A small wheeled robot hangs each of its two gearmotors under a flat deck. A pair of these parts, one on each face of the gearbox, holds it there. Datum: the deck's top face, at the middle of the part's slot.

- Deck: 3 mm thick, with a slot 12.4 × 3.4 mm for each part; the outer one runs out at the deck's edge.
- Gearbox: its upper edge touches the deck's underside. Two M3 screws cross it, 5.5 and 23 mm below the datum, in line with the slot's middle.
- Outer side: 7 mm from gearbox to wheel, which must also take a screw head 2.4 mm high.
- Above the deck: a notch in a wall leaves 17.8 mm along the slot and 5 mm of height.
- Load: each pair holds its gearbox against the motor's peak torque of 0.118 N m, which turns it in the plane of its faces. The wheel pushes up with 3 N, 19.5 mm outside the gearbox, so the part on the inner face also takes a pull of about 3 N.
- Indoors; 40 a year.

The part must drop in from above, stop at the deck and carry half of the motor's torque, 59 N mm, and a pull of 3 N. A flat T does this, so I laser-cut it from 3 mm acrylic, which enters the 3.4 mm slot with 0.4 mm of play.

The stem is 12 mm wide and 28 mm long. The head is 17 × 4 mm and rests on about 2.3 mm of deck at each end of the slot. It stays inside the notch above.

The two holes are 3.6 mm, so an M3 screw can shift 0.3 mm either way. That lets the gearbox touch the deck even when the sheet is a little thick or thin. Beside each hole 4.2 mm of acrylic remains, and 3.2 mm below the lower one. Across a hole the section modulus is 3 × (12³ − 3.6³) / (6 × 12) = 70 mm³, so the torque gives about 0.8 MPa; the pull adds 3 / (8.4 × 3) = 0.1 MPa. On the wheel side, tab and screw head take 5.4 of the 7 mm.

The part in CadQuery (millimetres):

```python
"""Motor tab. It hangs from the deck by its head, whose underside is y = 0."""

import cadquery as cq

TYRE_D = 65
AXLE_Z = TYRE_D / 2
GEAR_W = 22.5
GEAR_HOLE_PITCH = 17.5
ACRYLIC = 3
DECK_Z = AXLE_Z + GEAR_W / 2
DECK_TOP = DECK_Z + ACRYLIC
M3_LOOSE = 3.6
TAB_W = 12
TAB_L = 28
TAB_HEAD = (17, 4)

tab = (
    cq.Workplane("XY")
    .moveTo(0, -TAB_L / 2)
    .rect(TAB_W, TAB_L)
    .extrude(ACRYLIC)
    .moveTo(0, TAB_HEAD[1] / 2)
    .rect(*TAB_HEAD)
    .extrude(ACRYLIC)
    .edges("|Z and (<Y or >Y)")
    .fillet(2)
    .center(0, AXLE_Z - DECK_TOP)
    .rarray(1, GEAR_HOLE_PITCH, 1, 2)
    .circle(M3_LOOSE / 2)
    .cutThruAll()
)

result = tab
```
